This is the upright side plate of a cable duct that hangs on a data rack. Take mid-height and the plate's centre line as datum.

The rack has hole pairs 25.4 and 101.6 mm apart for M6 or 1/4 in bolts, and 165 mm apart for M8, in rows at ±11, ±827 and ±996. Six cross plates enter it on the centre line with tabs 50 × 1.5, centred at ±101.6, ±723.9 and ±927.1. Finger strips with a 20 mm foot are welded along its front and rear edges, 203.2 mm apart; they come in two lengths that meet at mid-height. At each end a door arm 19 mm high, starting 1.5 mm from the end, passes through from front to rear.

The duct is 2,057.4 mm tall and weighs up to 1,380 N with its cables, on four bolts. Indoor use, 3,000 a year. Our brake bends 1,250 mm at most.

The plate has to take bolts, tabs and welded strips along two edges, so it is a channel of 1.5 mm DC01 steel: a 203.2 mm back with 25 mm flanges, wide enough for the 20 mm feet. At 345 N a bolt, bearing on a 6 mm bolt is 38 MPa.

It is punched on the turret, where all holes and slots come in one set-up, then bent, welded to the strips, cross plates and arms, and only then powder coated, as spot welds won't take through powder, with bare metal left for earthing. A flange of 2 m won't go in the brake. Each therefore has a 3 mm slit, 133.35 mm off the middle, which leaves bends of about 1,140 and 873 mm. At mid-height the slit would fall on the joint between two finger strips; here one strip bridges it.

The flanges stop 21 mm from the ends, so the arms pass with 0.5 mm to spare. Holes are 7 mm for M6 and 1/4 in and 9 mm for M8. Tab slots are 50.6 × 1.8. More holes lie between the listed rows and in the end ones.

The part in FreeCAD (millimetres):

```python
"""Spine. Channel along z; its back is at x = 0."""

import FreeCAD as App
import Part
from FreeCAD import Vector

HEIGHT = 2057.4
U = 44.45  # EIA-310 rack unit
T, R = 1.5, 1.5  # 16-gauge frame sheet, inside bend radius
BEND = R + T
SPINE_D, SPINE_FLANGE = 203.2, 25
SPINE_NOTCH = 21  # the flanges end on the arms' shelves, and are welded to them
SPINE_SPLIT, SPLIT_AT = 3, 3 * U  # parts each flange for the 1250 brake, off the middle, where a comb bridges it
BOLT_HOLE, SMALL_HOLE = 9, 7  # clearance for rack bolts: M8, and M6 or 1/4 in
END_ROW = 996  # a socket clears the arm
HOLE_ROWS = [  # diameter, distances from the centre line, distances from mid-height
    (SMALL_HOLE, (12.7, 50.8), (11, 94, 717, 827, 840, END_ROW)),
    (SMALL_HOLE, (76.2,), (94, 717, 840)),
    (BOLT_HOLE, (82.5,), (11, 827, END_ROW)),
    (BOLT_HOLE, (67,), (0, END_ROW)),
]
WEB_PITCH = 825.5
TAB_L, TAB_PITCH = 50, 203.2
SLOT_L, SLOT_W = TAB_L + 0.6, T + 0.3
SIDES = (-1, 1)
SPINE_HOLES = sorted({(d, i * y, k * z) for d, ys, zs in HOLE_ROWS for y in ys for z in zs for i in SIDES for k in SIDES})
WEB_LEVELS = (-WEB_PITCH, 0, WEB_PITCH)
SPINE_SLOTS = [z + k * TAB_PITCH / 2 for z in WEB_LEVELS for k in SIDES]

half = SPINE_D / 2


def block(inset, radius):
    """Full-height block, inset from the back and sides, with its two back edges rounded."""
    box = Part.makeBox(
        SPINE_FLANGE - inset, SPINE_D - 2 * inset, HEIGHT, Vector(inset, inset - half, -HEIGHT / 2)
    )
    edges = [
        e for e in box.Edges
        if abs(e.Length - HEIGHT) < 1e-6 and abs(e.CenterOfMass.x - inset) < 1e-6
    ]
    return box.makeFillet(radius, edges)


def opening(y, z, width, height):
    """Rectangular cutter along x, centred on y and z."""
    return Part.makeBox(SPINE_FLANGE, width, height, Vector(0, y - width / 2, z - height / 2))


inside = block(T, R)
spine = block(0, BEND).cut(inside)

# the arms pass here
notches = [opening(i * half, k * HEIGHT / 2, 2 * BEND, 2 * SPINE_NOTCH) for i in SIDES for k in SIDES]
splits = [opening(k * half, k * SPLIT_AT, 2 * BEND + 2, SPINE_SPLIT) for k in SIDES]
slots = [opening(0, z, SLOT_W, SLOT_L) for z in SPINE_SLOTS]
holes = [Part.makeCylinder(d / 2, SPINE_FLANGE, Vector(0, y, z), Vector(1, 0, 0)) for d, y, z in SPINE_HOLES]
spine = spine.cut(notches + splits + slots + holes)

result = spine
Part.show(result)
```
